A milling table's feed box turns the table screw through this shaft, which also carries a hand wheel. Distances in mm outward from the table's end.
1. Table screw: ends in a 12 mm spigot from -41 to -16. Only a 2.5 mm brass pin at -28 may drive it, shearing at 14 N m. The screw's thrust is taken elsewhere.
2. Bearings of 17 bore: 61803 at 7 to 12, 6003 at 205 to 215, then a sleeve to 245. Lip seals run at 0 to 7 and 195 to 202.
3. Two gears on 17 mm bushes turn freely, held endways at 33 to 48 and 83 to 119.
4. Between them a keyed clutch, 17 bore and 16 long, slides from 50 to 76.
5. Hand wheel: keyed hub, 17 bore, at 245 to 275, with an M12 nut that must not load the bearing.
6. It runs in oil. 200 a year.

The bearings, bushes, clutch and wheel all have 17 mm bores, so up to its threaded end the shaft is one straight 17 mm bar of C45, turned and then ground. Gears and bearings slide on from the outer end, and circlips in five grooves hold the gears and the outer bearing, where shoulders would block the way.

The inner end has a 12 mm socket, 26 mm deep, for the table screw's spigot. A gap of 1 mm at its mouth keeps the screw's shoulder off it. The cross hole takes the brass pin, which is cut at two places, 6 mm from the axis: 2 x 4.9 x 240 x 6 = 14 N m.

No more than that can pass to the screw. At a key seat about 14 mm of solid steel remain, so the stress is 14,000 / 539 = 26 MPa.

The clutch's key seat is 25 mm long, so the clutch keeps 15.5 mm of key at either end of its slide.

The 17 mm part ends level with the wheel's hub. The nut tightens its washer against this step, so its force does not reach the bearing.

CAD program (build123d, mm):

```python
"""Feed output shaft."""

from functools import cache
from math import cos, radians, sin
from build123d import *

X, Y, Z = Vector(1, 0, 0), Vector(0, 1, 0), Vector(0, 0, 1)
ADD = Mode.ADD
CUT = Mode.SUBTRACT
KEYS = {11: (4, 4, 2.5), 12: (4, 4, 2.5), 17: (5, 5, 3), 20: (6, 6, 3.5), 24: (8, 7, 4), 25: (8, 7, 4), 28: (8, 7, 4), 35: (10, 8, 5), 40: (12, 6, 4)}  # DIN 6885 by shaft, the last of low form: width, height, depth
CIRCLIPS = {8: (7.6, 0.8), 12: (11.5, 1), 17: (16.2, 1), 20: (19, 1.2), 25: (23.9, 1.2), 40: (37.5, 1.75)}  # DIN 471 by shaft: groove, thickness
TABLE_L = 800
JOURNAL = 17
COUPLING, SHEAR_PIN = (12, -40, -16), (2.5, 18, -28)  # the table screw's spigot in the feed box's shaft, from the table's end; their brass pin shears at 14 N m, or 7 kN of feed
WHEEL_HUB = 30
RIGHT_WHEEL = 645
CLUTCH_KEY_X = 63
CLUTCH_BUSH = (19, 15)
RAPID_XS = (23, 33, 40)
END_PLAY = 0.2
SCREW_CLIP_XS = (RAPID_XS[1] - 1, RAPID_XS[1] + CLUTCH_BUSH[1], 82, 119, 204 - END_PLAY)


def at(point=(0, 0, 0), way=Z, turn=0):
    """A place whose z points along way, turned about it."""
    way = Vector(way).normalized()
    side = Y if abs(way.X) > 0.99 else X
    return Plane(Vector(point), x_dir=side - way * side.dot(way), z_dir=way).location * Rot(0, 0, turn)


def polar(r, angle):
    return r * cos(radians(angle)), r * sin(radians(angle))


def outline(points, r=0):
    with BuildSketch() as sketch:
        Polygon(*points, align=None)
        if r:
            fillet(sketch.vertices(), r)
    return sketch.sketch


def oblong(us, vs):
    return [(us[0], vs[0]), (us[1], vs[0]), (us[1], vs[1]), (us[0], vs[1])]


def rod(point, way, d, length, mode=ADD):
    with Locations(at(point, way) * Pos(0, 0, length / 2)):
        Cylinder(d / 2, length, mode=mode)


def slot(place, length, width, depth):
    """A round-ended slot along the place's x, cut along its -z."""
    with BuildSketch() as sketch:
        SlotOverall(length, width)
    extrude(place * sketch.sketch, depth, dir=-Plane(place).z_dir, mode=CUT)


def turned(profile, place=Location(), mode=ADD):
    """An outline of (radius, z), revolved about the place's z."""
    revolve(place * (Plane.XZ * outline(profile)), Axis(place.position, Plane(place).z_dir), mode=mode)


def stepped(start, *steps, bore=0, lead=0.5, place=Location(), mode=ADD):
    """Diameters, each up to its z, with a chamfer at both ends."""
    ends = [start, *(z for _, z in steps)]
    points = list(dict.fromkeys(p for (d, z), low in zip(steps, ends) for p in ((d / 2, low), (d / 2, z))))
    if lead:
        (r0, z0), (r1, z1) = points[0], points[-1]
        points = [(r0 - lead, z0), (r0, z0 + lead), *points[1:-1], (r1, z1 - lead), (r1 - lead, z1)]
    turned([(bore / 2, start), *points, (bore / 2, ends[-1])], place, mode)


def bored(start, *steps, place=Location()):
    stepped(start, *steps, lead=0, place=place, mode=CUT)


def cross_hole(d, z, across, turn=0):
    rod((*polar(-across / 2, turn), z), (*polar(1, turn), 0), d, across, CUT)


def key_at(d, z):
    """Where a key lies in a shaft of this diameter."""
    return at((d / 2 - KEYS[d][2], 0, z), X, 90)


def key_seat(d, z, length):
    slot(key_at(d, z) * Pos(0, 0, KEYS[d][1]), length, KEYS[d][0], KEYS[d][1])


def clip_grooves(d, *zs):
    groove, thick = CIRCLIPS[d]
    for z in zs:
        turned(oblong((groove / 2, d / 2 + 0.01), (z - 0.05, z + thick + 0.05)), mode=CUT)


def wheel_end(hub, short=1):
    """The steps of a shaft under a hand wheel whose hub begins here. Where the journal ends short, the nut clamps the hub; else it seats on the journal."""
    return (JOURNAL, hub + WHEEL_HUB - short), (12, hub + WHEEL_HUB + 14)


OUTPUT_END = wheel_end(RIGHT_WHEEL - TABLE_L / 2, 0)


@cache
def make_feed_output_shaft():
    socket, mouth, tip = COUPLING
    with BuildPart() as shaft:  # runs through the feed box, and turns the table screw by the shear pin alone
        stepped(mouth, *OUTPUT_END)
        bored(mouth, (socket, tip + 2))
        cross_hole(SHEAR_PIN[0], SHEAR_PIN[2], JOURNAL + 1)
        key_seat(JOURNAL, RIGHT_WHEEL - TABLE_L / 2 + 14, 20)
        key_seat(JOURNAL, CLUTCH_KEY_X, 25)
        clip_grooves(JOURNAL, *SCREW_CLIP_XS)
    return shaft.part


result = make_feed_output_shaft()
```
